This is the front shell of a toy robot's ball head. Datum: head centre, y back, z up.

- Rear shell: radius 25.25, meets at y 0; four 2 × 12 screws at x, z ±15.6, heads at y 6.
- Face: bezel 42.4 × 23, z −11.4 to 11.6, over a window whose back has radius 23.4.
- Light mask: lugs 7 wide to z ±11.1, front at y −18.2.
- Board: 38 × 30.4, front at y −11.7, 2 mm holes at x ±9.8, z ±13.2. No push on the face may reach it.
- Neck: 8 post, wings 13 × 6, top at z −21.4, 2 × 8 screw from above.
- Crown: 27.6 wide; its edge falls from z 21 at the seam to z 13 in front; tabs 3 long at x ±11.9 to ±14.7, down to z 17.9. Takes 5 N.
- Ears: 20.4 drums on the x axis, 22.2 flanges from x ±19.8, cut off in front of y −6.
- Speaker: its tray's back lies 18 from centre, facing 51° below level, rearward.

200,000 a year.

One ABS moulding, 1.5 mm thick, can hold all this if every feature draws along y. So crown, ears and neck lie in openings on the seam, and the face's seat opens forward.

Inside the face opening runs a sill 1.3 mm thick with its front at radius 23.4. Window and bezel rest on it, so a push on the face goes into the shell. The board stands separately on four posts: two have 1.7 mm pegs to place it, two take small screws.

The neck is screwed up against a shelf that is 1.5 mm thick at the screw. Its 2.4 mm slot is open toward the seam, and two gussets tie the shelf to the wall. Two prongs reach back to support the speaker.

The four closing posts end in 1.2 mm spigots that line up the shells, and each gives its screw 7.2 mm of thread. They are cored nearly to the wall, which limits sink marks on the white skin. A solid peg post would be 3.8 mm across where it meets the 1.5 mm wall, and would mark the face. So each is a cross of ribs, at most 0.9 mm thick at the wall, which is 60% of it. The same ribs step in to 1.7 mm across for the peg, since a full round peg on top of them would be an undercut. The level rib lies outward of the peg's middle, which at the lower post leaves the mould 0.7 mm of steel between it and the sill; in the middle it would leave 0.25 mm.

CAD program (build123d, mm):

```python
"""Head front."""

import math
from build123d import *

DRAFT, RIB_DRAFT = 1.0, 0.6  # plastics
FIT = 0.1  # between pieces that stay put
PLAY = 0.15  # a side, between pieces that move
LEAD_IN = 0.3
SCREW_D, SMALL_SCREW_D = 2.0, 1.7
PILOT = 0.8
SCREW_CLEAR = 0.3  # on the diameter
TIP_ROOM = 0.6
HEAD_R, HEAD_WALL = 25.25, 1.5
HEAD_IN = HEAD_R - HEAD_WALL
CROWN_HALF, CROWN_LEVEL = 13.8, 23  # half width, and the height at which it is widest
CROWN_SEAM_DROP, CROWN_ENDS = 13.1, {-1: (13.1, 8.8), 1: (13.2, 12)}  # its outline's depth at the seam; half width and depth in front and behind
CROWN_TAB = (11.9, 14.7, 17.9, 3)  # inner x, outer x, underside, length
EAR_R = 10.2
EAR_FLANGE_X = 19.8
HEAD_SCREW_AT = 15.6
HEAD_SCREWS = [(sx * HEAD_SCREW_AT, sz * HEAD_SCREW_AT) for sx in (1, -1) for sz in (1, -1)]
SPIGOT_D, SPIGOT_L, POST_D, POST_CORE = 3.6, 1.2, 4.2, 8.4  # the posts are cored down to the wall
VISOR_END = (10.9, -1.1)  # centre of its round end
VISOR_END_R, VISOR_TOP = 10.3, 11.6
RIM_W = 1.8
WINDOW_R = 24.6
WINDOW_T = 1.2
SILL_R, SILL_T, SILL_WALL = WINDOW_R - WINDOW_T, 1.3, 1.1  # the shell's sill, on which window and rim lie
RIM_BACK_Y, SILL_BACK_Y = -12, -10.5  # both are flat at the visor's ends
MASK_Y = -18.2
MASK_LUG_HALF = 3.5
BOARD_Y, BOARD_T, BOARD_R, BOARD_HALF_H = -11.7, 1.0, 19, 15.2
BOARD_FIX = (9.8, 13.2)
BOARD_SCREWS = [(-BOARD_FIX[0], BOARD_FIX[1]), (BOARD_FIX[0], -BOARD_FIX[1])]
BOARD_PEGS = [(BOARD_FIX[0], BOARD_FIX[1]), (-BOARD_FIX[0], -BOARD_FIX[1])]
BOARD_PEG_D = 1.7
PEG_RIB, PEG_ARM, PEG_INNER_ARM = 0.9, 1.5, 1.2  # the peg posts are crosses of ribs; the arm toward the sill is shorter
BOARD_POST_D = 3.6
BOARD_SCREW_L = 6
GROOVE_Z, GROOVE_W, GROOVE_DEPTH = -2.6, 1.0, 0.3
SPEAKER_TRAY = 2
SPEAKER_OUT, SPEAKER_TILT = 20.5, 51  # its seat, from the head's centre and below the level
PRONG_Z = -18
NECK_D = 8
NECK_WING = (6.5, 3)
NECK_TOP = -21.4
NECK_SHELF = 1.8
NECK_GUSSET = 1.7


def tan(angle):
    return math.tan(math.radians(angle))


def sin(angle):
    return math.sin(math.radians(angle))


def cos(angle):
    return math.cos(math.radians(angle))


def ball(r, at=(0, 0, 0), pole=(1, 0, 0), seam=(0, 0, 1)):
    return Solid.make_sphere(r, Plane(at, x_dir=seam, z_dir=pole))


def globe(r, side):
    """A sphere about the head's centre, for work on its front (-1) or back (1)."""
    return ball(r, seam=(0, -side, 0))


def layer(outer, inner, side):
    return globe(outer, side) - globe(inner, side)


def rod(start, end, d, d_end=None):
    way = Vector(end) - Vector(start)
    plane = Plane(start, z_dir=way)
    plane = Plane(start, x_dir=plane.x_dir.rotate(Axis((0, 0, 0), way), 37), z_dir=way)
    return Solid.make_cylinder(d / 2, way.length, plane) if d_end in (None, d) else Solid.make_cone(d / 2, d_end / 2, way.length, plane)


def boss(tip, root, d, draft=DRAFT):
    """A round boss or hole, d across at its tip and wider toward its root."""
    return rod(tip, root, d, d + 2 * (Vector(root) - Vector(tip)).length * tan(draft))


def post(at, y_tip, y_root, d, draft=DRAFT):
    return boss((at[0], y_tip, at[1]), (at[0], y_root, at[1]), d, draft)


def pilot(mouth, way, screw_d, depth, share=PILOT):
    """A blind hole for a thread-forming screw, with its lead-in."""
    mouth, way, d = Vector(mouth), Vector(way), share * screw_d
    return rod(mouth - way, mouth + way * depth, d + 2 * tan(RIB_DRAFT), d - 2 * depth * tan(RIB_DRAFT)) + rod(mouth - way * LEAD_IN, mouth + way * LEAD_IN, d + 3 * LEAD_IN, d - LEAD_IN)


def slab(u0, u1, v0, v1, r=0):
    with BuildSketch() as outline:
        with Locations(((u0 + u1) / 2, (v0 + v1) / 2)):
            RectangleRounded(abs(u1 - u0), abs(v1 - v0), r) if r else Rectangle(abs(u1 - u0), abs(v1 - v0))
    return outline.sketch


def drawn(outline, plane, wide, narrow, draft):
    """An outline drawn out along a plane's normal, from wide, where it has its size, to narrow."""
    length = abs(narrow - wide)
    solid = Solid.extrude_taper(outline.face(), (0, 0, length), draft) if draft else Solid.extrude(outline.face(), (0, 0, length))
    return (solid if narrow > wide else solid.mirror(Plane.XY)).moved(Location(plane.offset(wide)))


def prism(outline, y_wide, y_narrow, draft=DRAFT):
    """An outline in x and z, drawn along y."""
    return drawn(outline, Plane.XZ, -y_wide, -y_narrow, draft)


def beyond(side, y=0.0):
    """All that lies in front of y (-1) or behind it (1)."""
    return Solid.make_box(200, 100, 200, Plane((-100, y if side > 0 else y - 100, -100)))


SPEAKER_WAY = Vector(0, cos(SPEAKER_TILT), -sin(SPEAKER_TILT))
SPEAKER_PLANE = Plane(SPEAKER_WAY * SPEAKER_OUT, x_dir=(0, -sin(SPEAKER_TILT), -cos(SPEAKER_TILT)), z_dir=SPEAKER_WAY)


def visor_outline(inset):
    """Round ends, an arch above and a straight line below."""
    (x, z), r = VISOR_END, VISOR_END_R - inset
    rise = VISOR_TOP - z - VISOR_END_R
    turn = 2 * math.degrees(math.atan2(rise, x))
    join = (x + r * sin(turn), z + r * cos(turn))
    with BuildSketch() as outline:
        with BuildLine():
            ThreePointArc(join, (0, VISOR_TOP - inset), (-join[0], join[1]))
            for s in (1, -1):
                ThreePointArc((s * join[0], join[1]), (s * (x + r), z), (s * x, z - r))
            Line((x, z - r), (-x, z - r))
        make_face()
    return outline.sketch


def visor_prism(inset):
    """The visor's outline, drawn forward with draft; it has its size halfway."""
    return prism(visor_outline(inset - 9 * tan(DRAFT)), -8, -27)


def visor_flare(inset):
    """The same, wider toward the front."""
    return prism(visor_outline(inset - 9 * tan(RIB_DRAFT)), -27, -8, RIB_DRAFT)


def visor_rebate():
    """The sunk seat in the face, into which window and rim go from outside."""
    return (visor_flare(0) & beyond(-1, RIM_BACK_Y)) - globe(SILL_R, -1)


def groove(s, side, x_start):
    """The groove that runs level from each ear to the visor."""
    return prism(slab(s * x_start, s * 24, GROOVE_Z - GROOVE_W / 2 - 0.1, GROOVE_Z + GROOVE_W / 2 + 0.1), side * 26, side * 9) - globe(HEAD_R - GROOVE_DEPTH, side)


def crown_prism(side, inset=0.0):
    """The crown's outline from the seam forward (-1) or back (1)."""
    ends = []
    for y, (half, drop) in ((0, (CROWN_HALF, CROWN_SEAM_DROP)), (27, CROWN_ENDS[side])):
        half, drop = half - inset, drop - inset
        with BuildSketch(Plane.XZ.offset(-side * y)) as outline:
            with BuildLine():
                edge = EllipticalCenterArc((0, CROWN_LEVEL), half, drop, start_angle=180, arc_size=180)
                Polyline(edge @ 1, (half, 30), (-half, 30), edge @ 0)
            make_face()
        ends.append(outline.sketch.wire())
    return Solid.make_loft(ends, ruled=True)


def crown_leg(s, grow=0.0):
    inner, _, low, _ = CROWN_TAB
    return slab(s * (inner - grow), s * (CROWN_HALF - 0.15 + grow), low - grow, CROWN_LEVEL - 1.2)


def ear_hole(s):
    return boss((s * 26, 0, 0), (s * (EAR_FLANGE_X + 0.2), 0, 0), 2 * (EAR_R + FIT - 2 * tan(DRAFT)))


def neck_hole():
    return rod((0, 0, -27), (0, 0, -23), NECK_D + 2 * FIT)


def peg_post(at):
    """A cross of ribs that carries the board, and steps in to pass through it as a peg."""
    (x, z), out, end = at, math.copysign(1, at[1]), BOARD_Y + BOARD_T + 1
    upright = prism(slab(x - PEG_RIB / 2, x + PEG_RIB / 2, z - out * PEG_INNER_ARM, z + out * PEG_ARM), -19, end, RIB_DRAFT)
    level = prism(slab(x - PEG_ARM, x + PEG_ARM, z, z + out * PEG_RIB), -19, end, RIB_DRAFT)  # outward of the middle, to leave steel beside the sill
    return upright + level - (beyond(1, BOARD_Y) - post(at, BOARD_Y + BOARD_T + 0.6, BOARD_Y - 0.5, BOARD_PEG_D))


def seam_openings():
    """Where crown, neck and ears lie in the front shell."""
    return [crown_prism(-1), neck_hole(), *(ear_hole(s) for s in (1, -1)), *(prism(crown_leg(s, FIT), 0, -CROWN_TAB[3] - FIT) for s in (1, -1))]


wing_x, wing_y = NECK_WING
shelf, slot = NECK_TOP - (14 - wing_y) * tan(RIB_DRAFT), (SCREW_D + SCREW_CLEAR) / 2 + 0.05
with BuildPart() as sill:
    add(layer(HEAD_R - 0.7, SILL_R - SILL_T, -1) & beyond(-1, SILL_BACK_Y))
    add(prism(slab(-MASK_LUG_HALF - 1, MASK_LUG_HALF + 1, -15, 15), -20.5, MASK_Y))  # stops the mask's lugs
    add(visor_flare(-SILL_WALL), mode=Mode.INTERSECT)
    add(post((0, 0), BOARD_Y - 0.3, 0, 2 * BOARD_R + 0.5), mode=Mode.SUBTRACT)  # clears the board
with BuildPart() as inside:
    add([post(at, 0, -14, POST_D, RIB_DRAFT) for at in HEAD_SCREWS])
    add([post(at, BOARD_Y, -20, BOARD_POST_D) for at in BOARD_SCREWS])
    add([peg_post(at) for at in BOARD_PEGS])
    add(prism(slab(-wing_x - 0.2, wing_x + 0.2, shelf, shelf + NECK_SHELF), -14, wing_y, RIB_DRAFT))  # the neck is screwed up against this shelf
    add(prism(slab(-slot, slot, shelf - 1, shelf + 3), wing_y + 1, -slot), mode=Mode.SUBTRACT)
    for s in (1, -1):
        add(prism(slab(s * (wing_x + 0.1 - NECK_GUSSET), s * (wing_x + 0.1), shelf + 0.6, -BOARD_HALF_H - 0.3), -19, wing_y, RIB_DRAFT))
        prong = prism(slab(s * (wing_x + 0.1 - NECK_GUSSET), s * (wing_x + 0.1), PRONG_Z, -BOARD_HALF_H - 0.3), -19, 8.5, RIB_DRAFT)
        add(prong.split(SPEAKER_PLANE.offset(-SPEAKER_TRAY - 0.5 - PLAY), Keep.BOTTOM))  # backs the speaker's tray
        add(prism(slab(s * (wing_x - 1.6), s * wing_x, -25, NECK_TOP + 0.6), -14, -wing_y - FIT, RIB_DRAFT))
        add(prism(slab(s * (CROWN_TAB[0] + 1.6), s * (CROWN_TAB[1] + 0.6), HEAD_SCREW_AT, 21), -12, -CROWN_TAB[3] - FIT, RIB_DRAFT))  # stop for the crown's tab
        for up in (1, -1):
            add(prism(slab(s * (EAR_FLANGE_X - 1.5), s * EAR_FLANGE_X, up * 8.6, up * 16), -13, 0, RIB_DRAFT))  # backs the ear
    add(globe(HEAD_R - 0.7, -1), mode=Mode.INTERSECT)
with BuildPart() as shell:
    add(layer(HEAD_R, HEAD_IN, -1))
    add(beyond(-1), mode=Mode.INTERSECT)
    add(sill.part)
    lining = next(f for f in shell.faces().filter_by(GeomType.SPHERE) if math.isclose(f.radius, HEAD_IN))
    fillet(lining.inner_wires()[0].edges(), 0.5)  # at the sill's root
    add(inside.part)
    add([post(at, SPIGOT_L, -0.5, SPIGOT_D - 0.1) for at in HEAD_SCREWS])
    for opening in (visor_rebate(), visor_prism(RIM_W), *seam_openings()):
        add(opening, mode=Mode.SUBTRACT)
    skin = shell.faces().filter_by(GeomType.SPHERE).sort_by(SortBy.AREA)[-1]
    fillet(skin.inner_wires()[0].edges(), 0.35)  # round the visor's opening
    add([groove(s, -1, VISOR_END[0] + VISOR_END_R - 1) for s in (1, -1)], mode=Mode.SUBTRACT)
    add([pilot((x, SPIGOT_L, z), (0, -1, 0), SCREW_D, POST_CORE) for x, z in HEAD_SCREWS], mode=Mode.SUBTRACT)
    add([pilot((x, BOARD_Y, z), (0, -1, 0), SMALL_SCREW_D, BOARD_SCREW_L - BOARD_T + TIP_ROOM) for x, z in BOARD_SCREWS], mode=Mode.SUBTRACT)

result = shell.part
```
